In the third stage of a servo's gear train, a pinion transmits up to 0.165 N m from the brass wheel that carries it to a slower brass wheel. The carrying wheel has a crown 1.5 mm thick with a 3.0 mm reamed hole; counting up from the crown's top, the driven wheel (35 teeth, module 0.4, 25 degrees, shift -0.15, ratio 3.5) lies at 0.4 to 2.9 mm on an axis 9.0 mm away, and a fixed thrust face lies at 3.1. The pair turns greased at up to 656 rpm on a fixed 2.0 mm steel pin through its middle. 100,000 pieces are made a year.

Ten teeth give the ratio. At 25 degrees they need a shift of only about 0.11 to escape undercut, and I use 0.15. The tooth load is 0.165 / 0.002 = 82 N on a 2.5 mm face. With just 0.55 mm of steel between root and bore, that calls for hardened 42CrMo4.

The toothed part is 3.0 mm long, which covers the driven wheel and leaves 0.1 mm of end play. Below it a spigot of 3.04 mm fills the crown's 1.5 mm. It is slightly smaller than the tooth roots, so the hob leaves it round and it can be ground after hardening.

To carry the torque at a friction of 0.15, the press, which grips over about 1.15 mm between its chamfers, needs 165 / (π x 3 x 1.15 x 1.5 x 0.15) = 68 MPa. An interference of 0.04 mm gives well over that. The bore is reamed to 2.02 mm along the full length, so the pair doesn't cock on its pin. But at 0.04 mm the brass yields and presses on the spigot with some 350 MPa, which closes the bore there by 2 x 350 x 3² x 2.02 / (206000 x (3² - 2.02²)) = 0.013 mm, most of its 0.02 mm of play. It must therefore be honed back to 2.02 mm after the wheel is pressed on.

CAD program (CadQuery, mm):

```python
"""Pinion B, drawn upside down: z = 0 is its free end, 3.0 above the crown's top, and the spigot points to +z."""

import math
import cadquery as cq

STAGE_3 = (0.4, 10, 35, 0.15, 25)
BACKLASH = 0.05  # modules off each gear's teeth


def pinion(stage):
    return stage[0], stage[1], stage[3], stage[4]


def tip_d(gear):
    module, teeth, shift, _ = gear
    return module * (teeth + 2 + 2 * shift)


PINION_B_L = 3.0
HAT_CROWN = 1.5
SPIGOT_B_D = 3.0
SPIGOT_PRESS = 0.04
EDGE = 0.15  # chamfer of the turned blanks
CENTRE_BORE = 2.02
END_BORE = CENTRE_BORE


def teeth(gear, tip, backlash=BACKLASH):
    """An involute spur gear's outline, with a tooth on +x."""
    module, count, shift, pressure_angle = gear
    alpha = math.radians(pressure_angle)
    pitch_r = module * count / 2
    base_r, root_r, tip_r = pitch_r * math.cos(alpha), pitch_r - module * (1.25 - shift), tip / 2
    thickness = module * (math.pi / 2 + 2 * shift * math.tan(alpha) - backlash)

    def half(r):
        a = math.acos(min(base_r / r, 1))
        return thickness / (2 * pitch_r) + math.tan(alpha) - alpha - math.tan(a) + a

    def point(r, angle):
        return r * math.cos(angle), r * math.sin(angle)

    foot_r = max(base_r, root_r)
    radii = [foot_r + (tip_r - foot_r) * (k / 4) ** 1.5 for k in range(5)]
    step = 2 * math.pi / count
    outline = cq.Workplane("XY").moveTo(*point(root_r, -half(foot_r)))
    for k in range(count):
        mid = k * step
        if foot_r > root_r:
            outline = outline.lineTo(*point(foot_r, mid - half(foot_r)))
        outline = (
            outline.spline([point(r, mid - half(r)) for r in radii[1:]], includeCurrent=True)
            .threePointArc(point(tip_r, mid), point(tip_r, mid + half(tip_r)))
            .spline([point(r, mid + half(r)) for r in radii[-2::-1]], includeCurrent=True)
        )
        if foot_r > root_r:
            outline = outline.lineTo(*point(root_r, mid + half(foot_r)))
        outline = outline.threePointArc(
            point(root_r, mid + step / 2), point(root_r, mid + step - half(foot_r))
        )
    return outline.close()


def pinion_profile(tip, length, spigot_d, spigot_l):
    """A pinion's blank as (radius, z), from the end of its spigot down to z = 0."""
    r, s, end = tip / 2, spigot_d / 2, length + spigot_l
    return [(s - EDGE, end), (s, end - EDGE), (s, length), (r, length), (r, EDGE), (r - EDGE, 0)]


gear = pinion(STAGE_3)
tip = tip_d(gear)
length = PINION_B_L
bore = END_BORE
spigot_d = SPIGOT_B_D + SPIGOT_PRESS
spigot_l = HAT_CROWN

end, mouth = length + spigot_l, EDGE / 2
blank = (
    cq.Workplane("XZ")
    .polyline([
        (bore / 2, end - mouth),
        (bore / 2 + mouth, end),
        *pinion_profile(tip, length, spigot_d, spigot_l),
        (bore / 2, 0),
    ])
    .close()
    .revolve(360, (0, 0, 0), (0, 1, 0))
)

# the spigot is thinner than the teeth's root circle, so it stays whole
result = blank.intersect(teeth(gear, tip + 0.02).extrude(end))
```
